- Closes the end of a drone's battery bay. The crew opens it without tools at every battery change.
- Datum: middle of the bay, on its floor's upper face; z up.
- The floor is 3 mm thick and has two slots, 2.2 × 31.6 mm, centred at x ±55.
- The hub's underside is at z = 146. The bay is 194 mm wide over its side walls.
- Corner posts behind the door have M3 threads at x ±89.5, z 25 and 121.
- Two pairs of 6 mm battery leads leave at x ±55, z about 132. They stay on the packs, and need protection from sharp edges.
- Two packs, 7.4 kg together, lean on the door through foam blocks: about 36 N at 30° of tilt.
- 120 a year.

The door must come away while the battery leads still pass through it, so its lead openings can't be closed holes. I cut two notches, 20 mm wide and open at the top edge. There is room in each for a rubber edging round a pair of leads.

The door stands in the floor on two tabs, 30 mm wide and 2.8 mm high. To free them it has to rise by 2.8 mm, so I make it 140.5 mm high, which leaves 5.5 mm under the hub. The tabs hold its foot, and two captive thumb screws at z = 121 hold the top. The lower pair of threads stays unused, which saves the crew two screws. Ferrules keep the screws in the door, and both holes are 5.5 mm to take their shanks: through a plain 3.4 mm clearance hole an M3 thread falls out, and no ferrule fits round it. The ferrules are glued in and end flush with the inner face, since that face lies on the posts.

A load of 36 N is little for 2 mm phenolic laminate held at four places. It is routed in one pass, with 3.2 mm reliefs at the tabs' roots so that the lower edge sits flat on the floor.

The model, in FreeCAD:

```python
"""Bay door, drawn lying flat: x runs across the bay, y is the height over the floor's upper face, and z = 0 is the door's inner face, 146 mm from the middle of the bay."""

import FreeCAD as App
import Part
from FreeCAD import Vector

FERRULE_D = 5.5  # shank of the ferrules that keep the thumb screws in the door
WALL_T, TAB_W, TAB_H, RELIEF_D = 2, 30, 2.8, 3.2
BAY_H = 146
BAY_X = 95
BAY_POSTS = [(x, y) for x in (-89.5, 89.5) for y in (-142, 0, 142)]
DOOR_SCREWS = (25, 121)
PACK_LEAD = (55, 100)
DOOR_NOTCH = (20, 130)
DOOR_TABS = (-55, 55)
DOOR_GAP = 5.5


def sheet(outline, thickness, holes=()):
    """A routed panel. holes: (x, y, d)."""
    panel = Part.Face(outline).extrude(Vector(0, 0, thickness))
    for x, y, d in holes:
        panel = panel.cut(Part.makeCylinder(d / 2, thickness + 2, Vector(x, y, -1)))
    return panel


def sized(points, d):
    return [(x, y, d) for x, y in points]


BAY_END_SCREWS = [(s * BAY_POSTS[-1][0], z) for s in (-1, 1) for z in DOOR_SCREWS]
DOOR_THUMB_SCREWS = BAY_END_SCREWS[1::2]
DOOR_H = BAY_H - DOOR_GAP


def lines(*points):
    return Part.makePolygon([Vector(x, y, 0) for x, y in points]).Edges


def arc(*points):
    return [Part.Arc(*[Vector(x, y, 0) for x, y in points]).toShape()]


half_w = BAY_X + WALL_T
edges = []

# Lower edge, left to right: each tab stands between two relief cuts
start = (-half_w, 0)
for x in DOOR_TABS:
    left, right = x - TAB_W / 2, x + TAB_W / 2
    edges += lines(start, (left - RELIEF_D, 0))
    edges += arc((left - RELIEF_D, 0), (left - RELIEF_D / 2, RELIEF_D / 2), (left, 0))
    edges += lines((left, 0), (left, -TAB_H), (right, -TAB_H), (right, 0))
    edges += arc((right, 0), (right + RELIEF_D / 2, RELIEF_D / 2), (right + RELIEF_D, 0))
    start = (right + RELIEF_D, 0)
edges += lines(start, (half_w, 0), (half_w, DOOR_H))

# Top edge, right to left: round-ended notches, open at the top
start = (half_w, DOOR_H)
notch_r, notch_y = DOOR_NOTCH[0] / 2, DOOR_NOTCH[1]
for x in [s * PACK_LEAD[0] for s in (1, -1)]:
    left, right = x - notch_r, x + notch_r
    edges += lines(start, (right, DOOR_H), (right, notch_y))
    edges += arc((right, notch_y), (x, notch_y - notch_r), (left, notch_y))
    edges += lines((left, notch_y), (left, DOOR_H))
    start = (left, DOOR_H)
edges += lines(start, (-half_w, DOOR_H), (-half_w, 0))

outline = Part.Wire(edges)

result = sheet(outline, WALL_T, sized(DOOR_THUMB_SCREWS, FERRULE_D))
Part.show(result)
```
